Inside a drone's leg drive, a nut slides along an M5 x 0.8 steel screw and swings a forked lever. When the leg is down, the same nut locks it.

Origin on the screw's axis, x along it, z up. The housing's flat roof is at z = 8.3 and its side walls at y = ±8.1. The lever's two prongs lie between y = 4.4 and 8 on either side, each with a slot 5 mm wide that tilts up to 35° either way. In the locked position the prongs offer a flat top face at z = -2.0.

A landing pushes that face up with 710 N in all, and none of it may reach the screw. Moving the leg takes 38 N, 76 at peak. A switch in the +y wall, level with the screw, must sense a magnet of 2 x 1 mm. Running is greased and slow. We need 600 a year.

The landing load decides the shape: it must go straight up through the nut into the roof. The body is therefore tall, reaching z = 8.27, 0.03 mm under the roof. Two cross pins stick out of its sides, with flats underneath at z = -1.97. The nut must lift 0.03 mm to reach the roof, so the thread needs more radial play than that. A standard 6H thread on a 6g screw may have only 0.012 mm, and the screw would then take load before the roof does. The nut is therefore tapped with a tap 0.1 mm oversize, which gives at least (0.024 + 0.1) / 2 = 0.062 mm.

Brass C360 runs well on steel and mills cleanly, so nut and pins are one piece, with the M5 thread tapped through.

The body is 8.6 mm wide, to pass between the prongs. The pins are 4.7 mm across, loose enough for the 5 mm slots, and span 15.8 mm inside the walls. Each carries 355 N about 1.85 mm from the body. Taken as 4.3 mm round, because of the flat, that gives 660 / 7.8 = 84 MPa, which C360 bar bears.

The magnet sits in a pocket in the end of the +y pin, close to the switch.

The model, in CadQuery:

```python
"""Cross nut. A landing goes from the jaw through the pins and the nut's back into the housing's roof, past the screw."""

import cadquery as cq

SCREW_H = 22
ROOF_Z = 30.3
NUT_L, NUT_W, NUT_DROP, NUT_PIN_D, NUT_FLAT, NUT_SPAN, NUT_BORE, NUT_PLAY = 8, 8.6, 4, 5, 2, 15.8, 5, 0.03
FORK_PLAY = 0.15
MAGNET = (2, 1)

NUT_TOP = ROOF_Z - SCREW_H - NUT_PLAY


def nut_pin():
    """Its flat lies on the lever's jaw when the leg is locked."""
    return (
        cq.Sketch()
        .circle(NUT_PIN_D / 2 - FORK_PLAY)
        .push([(0, NUT_PLAY - NUT_FLAT - NUT_PIN_D / 2)])
        .rect(NUT_PIN_D, NUT_PIN_D, mode="s")
        .reset()
    )


pins = cq.Workplane("XZ").placeSketch(nut_pin()).extrude(NUT_SPAN / 2, both=True)
bore = cq.Workplane("YZ").circle(NUT_BORE / 2).extrude(NUT_L / 2, both=True)
magnet = (
    cq.Workplane("XZ", origin=(0, NUT_SPAN / 2, 0))
    .circle(MAGNET[0] / 2 + 0.025)
    .extrude(MAGNET[1])
)

nut = (
    cq.Workplane("XY", origin=(0, 0, -NUT_DROP))
    .box(NUT_L, NUT_W, NUT_DROP + NUT_TOP, centered=(True, True, False))
    .union(pins)
    .cut(bore)
    .cut(magnet)
)

result = nut
```
